- Carries a drone motor's stator and bearings on the aircraft's arm; 1,500 a year.
- Heights run from the arm's face, angles from the lead exit.
- Arm: four M4 screws, 32 mm circle, at 45°.
- Bearings, 15 × 5 mm: undersides at 2.5 and 15.1. Snap ring 15 × 1 below the lower; wave washer 14.6 across, 0.9 high, below the upper; spacer 11.5 across, 7.6 long, between.
- Stator: bore 52, from 11.2 to 17.2; key pin 1.5 × 6 at radius 26.2, −16.4°. Wiring reaches down to 4.8.
- Three leads at height 6.3 drop in from above. Their grommet slides in from outside: 11.2 wide at its foot, 82° flanks, 3.8 high.
- Rotor: 79 across, above 9.2, with 0.3 air gap; its 19 mm skirt starts at 19.2.
- Loads: 80 N upward, 3 N m tilting, 2.35 N m torque.
- Cooling air enters here.

The air gap is only 0.3 mm, so both bearing seats and the stator seat must be in line. I turn all three in one chucking from a 6061-T6 slug, then mill the rest.

The lower bearing is pressed into 14.985 mm under a shoulder, which takes the 80 N lift. The upper one slides in 15.01 mm above its wave washer. Four spokes, 8 mm wide and 6 high, join the column to the stator seat and hold the M4 threads. The windows between them admit air.

The stator rests on a 0.7 mm ledge, with a groove for its key pin. Outside the seat the floor carries no thrust and thins to 1 mm. The rim stops at 8.7, which leaves the rotor 0.5 mm.

Eight vents, 3.2 mm high, are cut from the side with a T-slot cutter. One web is widened to 16 mm for the lead port, a dovetail 11 mm wide at its floor. It is open above for the leads and narrows upward to hold the grommet down.

CAD program (CadQuery, mm):

```python
"""Base."""

import math
import cadquery as cq

MOTOR_D = 79
MOTOR_R = MOTOR_D / 2
EDGE, LEAD_IN = 0.2, 0.3  # broken edges; chamfers that lead into fits
VENTS, VENT_H, WEB = 8, 3.2, 3
VENT_CUTTER_D, VENT_PATH_R = 16, 42.5  # a T-slot cutter runs round the rim, so the webs widen inward
RUN_GAP = 0.5
FOOT_D, FOOT_H, FOOT_TOP_D = 40, 3.5, 48  # conical foot under the rim
RIM_H, BASE_FLOOR, BASE_WALL = 5.2, 1, 2.5  # the rim's wall
FLOOR_TAPER = 0.6  # the floor thickens by this from the rim to the foot
RIM_TOP, FLOOR_TOP, CHANNEL_R = FOOT_H + RIM_H, FOOT_H + BASE_FLOOR, MOTOR_R - BASE_WALL
BASE_VENT_Z = FLOOR_TOP + VENT_H / 2
MOUNTS = 4
MOUNT_PCD = 32
MOUNT_D = 4
SPOKE_W, SPOKE_H, WINDOW_ROOT_R, CORNER_R = 8, 6, 10, 3.5  # spokes and windows
COLUMN_D, COLUMN_BORE, MOUTH_D = 17.6, 12, 15.1  # bearing column
SEAT_WALL, SEAT_LEDGE, SEAT_PLAY = 1.2, 0.7, 0.06  # bonded stator seat
PORT_W, PORT_WEB, PORT_ANGLE = 11, 2.5, 82  # lead port: a dovetail notch in a web's place, open at the top
BEARING_D = 15
BEARING_W = 5
BEARING_PRESS, BEARING_SLIDE = 0.015, 0.01  # lower seat N7, upper seat G6 and greased
LOWER_BEARING_Z, UPPER_BEARING_Z = 2.5, 15.1  # undersides of the two bearings
COLUMN_TOP = UPPER_BEARING_Z + BEARING_W
WAVE_H = 0.9
WAVE_Z = UPPER_BEARING_Z - WAVE_H
SNAP_D = 15.5
SNAP_GROOVE_W = 1.1
SNAP_GROOVE_Z = LOWER_BEARING_Z - SNAP_GROOVE_W
SPACER_Z = LOWER_BEARING_Z + BEARING_W
RING_H = 10
RING_Z = RIM_TOP + RUN_GAP
CAP_Z = RING_Z + RING_H
SPIGOT_H = 1.5
MAGNET_H = 7
MAGNET_Z = CAP_Z - SPIGOT_H - MAGNET_H
SLOTS = 36
STATOR_BORE = 52
SHEETS, SHEET_T = 30, 0.2
STACK_H = SHEETS * SHEET_T
STACK_MID = MAGNET_Z + MAGNET_H / 2
STACK_Z = STACK_MID - STACK_H / 2
SLOT_PITCH = 360 / SLOTS
TOOTH_W = 2.5
KEY_D, KEY_R, KEY_PLAY = 1.5, 26.2, 0.05
COAT = 0.12
WIRE_D = 0.8
FIRST_TURN_R = 28.4
LEG_Y = TOOTH_W / 2 + COAT + WIRE_D / 2
LEG_ANGLE = math.degrees(math.atan2(LEG_Y, FIRST_TURN_R))
START_ANGLE = 2 * SLOT_PITCH - LEG_ANGLE  # from the key pin to the middle lead's wire, which is in line with the port


def polar(r, angle, z=0):
    return (r * math.cos(math.radians(angle)), r * math.sin(math.radians(angle)), z)


def sector(inner_r, outer_r, count, rib, height):
    """The room between two of count radial ribs, about +x, with milled corners."""
    inner, outer = (180 / count - math.degrees(math.asin(rib / 2 / r)) for r in (inner_r, outer_r))
    return (
        cq.Workplane("XY")
        .moveTo(*polar(inner_r, -inner)[:2])
        .lineTo(*polar(outer_r, -outer)[:2])
        .threePointArc((outer_r, 0), polar(outer_r, outer)[:2])
        .lineTo(*polar(inner_r, inner)[:2])
        .threePointArc((inner_r, 0), polar(inner_r, -inner)[:2])
        .close()
        .extrude(height)
        .edges("|Z")
        .fillet(CORNER_R)
    )


def vent_lead(r):
    """Degrees by which the cutter's edge at radius r runs ahead of its axis."""
    return math.degrees(math.acos((r ** 2 + VENT_PATH_R ** 2 - (VENT_CUTTER_D / 2) ** 2) / (2 * r * VENT_PATH_R)))


def vent_spans():
    """From and to, in degrees, that the cutter's axis runs for each vent; the lead port widens the web on +x."""
    webs = [PORT_W + 2 * PORT_WEB if k % VENTS == 0 else WEB for k in range(VENTS + 1)]
    beside = [vent_lead(MOTOR_R) + math.degrees(math.asin(web / MOTOR_D)) for web in webs]
    return [(k * 360 / VENTS + beside[k], (k + 1) * 360 / VENTS - beside[k + 1]) for k in range(VENTS)]


def vent_section():
    """The inner half of the cutter's section, about z = 0."""
    tip = VENT_PATH_R - VENT_CUTTER_D / 2
    return (
        cq.Workplane("XZ")
        .moveTo(VENT_PATH_R, -VENT_H / 2)
        .lineTo(tip + VENT_H / 2, -VENT_H / 2)
        .threePointArc((tip, 0), (tip + VENT_H / 2, VENT_H / 2))
        .lineTo(VENT_PATH_R, VENT_H / 2)
        .close()
    )


def vent(start, end):
    """The room that one vent takes out of a rim, about z = 0, with half-round ends."""
    path = vent_section().revolve(end - start, (0, 0, 0), (0, 1, 0))
    first = vent_section().revolve(90, (VENT_PATH_R, 0, 0), (VENT_PATH_R, 1, 0))
    last = vent_section().revolve(90, (VENT_PATH_R, 0, 0), (VENT_PATH_R, -1, 0))
    return (
        path.rotate((0, 0, 0), (0, 0, 1), start)
        .union(first.rotate((0, 0, 0), (0, 0, 1), start))
        .union(last.rotate((0, 0, 0), (0, 0, 1), end))
    )


seat_r, well_r, ledge_r = (STATOR_BORE - SEAT_PLAY) / 2, STATOR_BORE / 2 - SEAT_WALL, STATOR_BORE / 2 + SEAT_LEDGE
lower_r, upper_r = (BEARING_D - BEARING_PRESS) / 2, (BEARING_D + BEARING_SLIDE) / 2
stack_top = STACK_Z + STACK_H

base = (
    cq.Workplane("XZ")
    .polyline([
        (MOUTH_D / 2 + LEAD_IN, 0), (FOOT_D / 2, 0), (FOOT_TOP_D / 2, FOOT_H - FLOOR_TAPER), (CHANNEL_R, FOOT_H),
        (MOTOR_R - EDGE, FOOT_H), (MOTOR_R, FOOT_H + EDGE), (MOTOR_R, RIM_TOP - EDGE), (MOTOR_R - EDGE, RIM_TOP),
        (CHANNEL_R, RIM_TOP), (CHANNEL_R, FLOOR_TOP), (ledge_r, FLOOR_TOP),
        (ledge_r, STACK_Z), (seat_r, STACK_Z), (seat_r, stack_top - LEAD_IN), (seat_r - LEAD_IN, stack_top),
        (well_r, stack_top), (well_r, SPOKE_H),
        (COLUMN_D / 2, SPOKE_H), (COLUMN_D / 2, COLUMN_TOP - EDGE), (COLUMN_D / 2 - EDGE, COLUMN_TOP),
        (upper_r + LEAD_IN, COLUMN_TOP), (upper_r, COLUMN_TOP - LEAD_IN), (upper_r, WAVE_Z),
        (COLUMN_BORE / 2, WAVE_Z), (COLUMN_BORE / 2, SPACER_Z), (lower_r, SPACER_Z),
        (lower_r, LOWER_BEARING_Z + LEAD_IN), (MOUTH_D / 2, LOWER_BEARING_Z), (MOUTH_D / 2, LEAD_IN),
    ])
    .close()
    .revolve(360, (0, 0, 0), (0, 1, 0))
)

# groove for the snap ring
base = base.cut(cq.Workplane("XY", origin=(0, 0, SNAP_GROOVE_Z)).circle(SNAP_D / 2).extrude(SNAP_GROOVE_W))

# cooling windows between the spokes
window = sector(WINDOW_ROOT_R, well_r, MOUNTS, SPOKE_W, SPOKE_H)
for k in range(MOUNTS):
    base = base.cut(window.rotate((0, 0, 0), (0, 0, 1), k * 360 / MOUNTS))

# mounting holes, countersunk from below
base = (
    base.faces("<Z")
    .workplane(origin=(0, 0, 0))
    .polarArray(MOUNT_PCD / 2, 180 / MOUNTS, 360, MOUNTS)
    .cskHole(MOUNT_D, MOUNT_D + 2 * EDGE, 90, SPOKE_H)
)

# groove for the key pin
base = base.cut(
    cq.Workplane("XY", origin=polar(KEY_R, -START_ANGLE, STACK_Z)).circle((KEY_D + KEY_PLAY) / 2).extrude(STACK_H)
)

for start, end in vent_spans():
    base = base.cut(vent(start, end).translate((0, 0, BASE_VENT_Z)))

# lead port
port_h = RIM_TOP - FLOOR_TOP
port_top_w = PORT_W - 2 * port_h / math.tan(math.radians(PORT_ANGLE))
port = (
    cq.Workplane("YZ", origin=(MOTOR_R, 0, FLOOR_TOP))
    .polyline([(-PORT_W / 2, 0), (PORT_W / 2, 0), (port_top_w / 2, port_h), (-port_top_w / 2, port_h)])
    .close()
    .extrude(-2 * BASE_WALL)
)
base = base.cut(port)

result = base
```
